Whole degrees on a rotary table are read against this pointer, which sits on the fixed body beside the turning rim. Distances are from the rim's back edge.

- Scale: 360 engraved ticks on a 200 mm rim, 1.75 mm apart, starting at the back edge and 3 to 6 mm long.
- Seat: a flat recess level with the rim's surface, 32 mm wide, running 34 mm back to a fully rounded end.
- Fastening point: an M5 thread 18.3 mm from the edge, 10 mm deep, with a knurled thumb screw 12 mm long and 10 mm across where it presses.
- The zero can be shifted by at least one degree each way, without tools.
- The pointer never touches the rim and can be read from a slant.
- Coolant and chips.
- 400 a year.

A thick edge beside the ticks would shift the reading when seen from a slant. The front is therefore bevelled at 25 degrees down to 0.5 mm, and a fine V line runs down the bevel to the scale. The edge stands 0.3 mm from the rim.

The rest is a plain flat piece, 20 x 25 x 4 mm, milled from mild steel bar and nickel plated against coolant. With 4 mm under the thumb screw, 8 mm of its thread enters the body and 2 mm of tapped depth is left, so the screw clamps before it bottoms.

The screw passes through a cross slot, 11 mm long and 5.5 mm wide. This lets the pointer move 3 mm each way, or 1.7 degrees on the 200 mm rim. At either end of that travel, its back corners still clear the rounded recess by 1.2 mm.

The part in CadQuery (millimetres):

```python
"""Pointer. x runs along the rim and z out from the seat; y = 0 is the front edge, 0.3 mm behind the rim's back edge."""

import math

import cadquery as cq

CLEAR = {5: 5.5, 6: 6.6, 8: 8.4}
TICK_DEPTH = 0.2
POINTER_W = 20
POINTER_L = 25
POINTER_T = 4
NOSE_T = 0.5
NOSE_ANGLE = 25
POINTER_SLOT_Y = 18
POINTER_SLOT_L = 11

nose = math.radians(NOSE_ANGLE)
bevel_l = (POINTER_T - NOSE_T) / math.tan(nose)

pointer = (
    cq.Workplane("YZ")
    .polyline(
        [
            (0, 0),
            (POINTER_L, 0),
            (POINTER_L, POINTER_T),
            (bevel_l, POINTER_T),
            (0, NOSE_T),
        ]
    )
    .close()
    .extrude(POINTER_W / 2, both=True)
)

slot = (
    cq.Workplane("XY")
    .center(0, POINTER_SLOT_Y)
    .slot2D(POINTER_SLOT_L, CLEAR[5])
    .extrude(POINTER_T)
)

# the index line runs down the bevel to the scale
tick = (
    cq.Workplane(
        cq.Plane(
            origin=(0, 0, NOSE_T),
            xDir=(1, 0, 0),
            normal=(0, -math.cos(nose), -math.sin(nose)),
        )
    )
    .polygon(4, 2 * TICK_DEPTH)
    .extrude(POINTER_L, both=True)
)

result = pointer.cut(slot).cut(tick)
```
